Both ends of a grinding spindle need a rotating guard that throws off coolant and grit and also locks the bearing nut. The spindle turns at 15,500 rpm; nothing may rub.

Take the nut's outer face as zero, outward plus. The shaft has an M25 x 1.5 thread up to 8, then a ground diameter of 20.99. At the rear end, spanner flats begin at 20.5. The fixed cap around it has a 31 mm bore, which opens into a 41 mm recess. The recess floor is at 11 in front and 10.5 at the rear, and the cap's face is at 14.5 and 14.

The built rotor has to be trimmed to balance grade G1 from outside, at both ends. Fitters need a way to turn the part. One design should serve both ends, 600 a year.

One piece does three jobs here: guard, jam nut and balancing ring. It is turned from C45, ground on bore and clamping face, balanced and blackened.

A 30 mm hub runs in the cap's 31 mm bore and a 40 mm disc in the 41 mm recess, so both radial gaps are 0.5 mm. The disc starts at 11.5, which leaves 0.5 mm to the recess floor in front and 1 mm at the rear. Its rim stands outside the cap and throws coolant clear.

The first 8 mm of the bore is threaded and jams the nut. A 3 mm relief follows, then a 21 mm bore, which centres the part on the ground shaft with 0.01 mm of play, since a thread alone would not run true. At 20 mm long it ends just short of the flats.

Four M4 holes on a 30 mm circle take set screws for trimming and the pins of a spanner. They are 6.5 deep in an 8.5 mm disc.

The model, in CadQuery:

```python
"""Flinger."""

import cadquery as cq

EDGE = 0.4
RELIEF_W = 3
NUT_END = 22
THREAD_END = 30
NUT_THREAD = 25
FLINGER_D, FLINGER_L = 40, 20
FLINGER_HUB_D = 30
FLINGER_HUB_L = 11.5
TRIMS = 4
TRIM_CIRCLE = 30
TRIM_D = 4
TRIM_L = 6.5
FLINGER_THREAD_L = THREAD_END - NUT_END
END_D = 21

hub = (
    cq.Workplane("XY")
    .circle(FLINGER_HUB_D / 2)
    .extrude(FLINGER_HUB_L)
    .faces("<Z").edges().chamfer(EDGE)
)
flange = (
    cq.Workplane("XY", origin=(0, 0, FLINGER_HUB_L))
    .circle(FLINGER_D / 2)
    .extrude(FLINGER_L - FLINGER_HUB_L)
    .faces("<Z").edges().chamfer(EDGE)
    .faces(">Z").edges().chamfer(1.5)
)

end_bore = cq.Workplane("XY").circle(END_D / 2).extrude(FLINGER_L)
thread_bore = cq.Workplane("XY").circle(NUT_THREAD / 2).extrude(FLINGER_THREAD_L + RELIEF_W)
relief = (
    cq.Workplane("XY", origin=(0, 0, FLINGER_THREAD_L))
    .circle((NUT_THREAD + 0.5) / 2)
    .extrude(RELIEF_W)
)

flinger = hub.union(flange).cut(end_bore).cut(thread_bore).cut(relief)

# the inner edge where the end bore meets the thread relief
flinger = flinger.edges(cq.selectors.RadiusNthSelector(0)).edges("<Z").chamfer(EDGE)

flinger = (
    flinger.faces(">Z")
    .workplane(origin=(0, 0, FLINGER_L))
    .polarArray(TRIM_CIRCLE / 2, 0, 360, TRIMS)
    .hole(TRIM_D, TRIM_L)
)

result = flinger
```
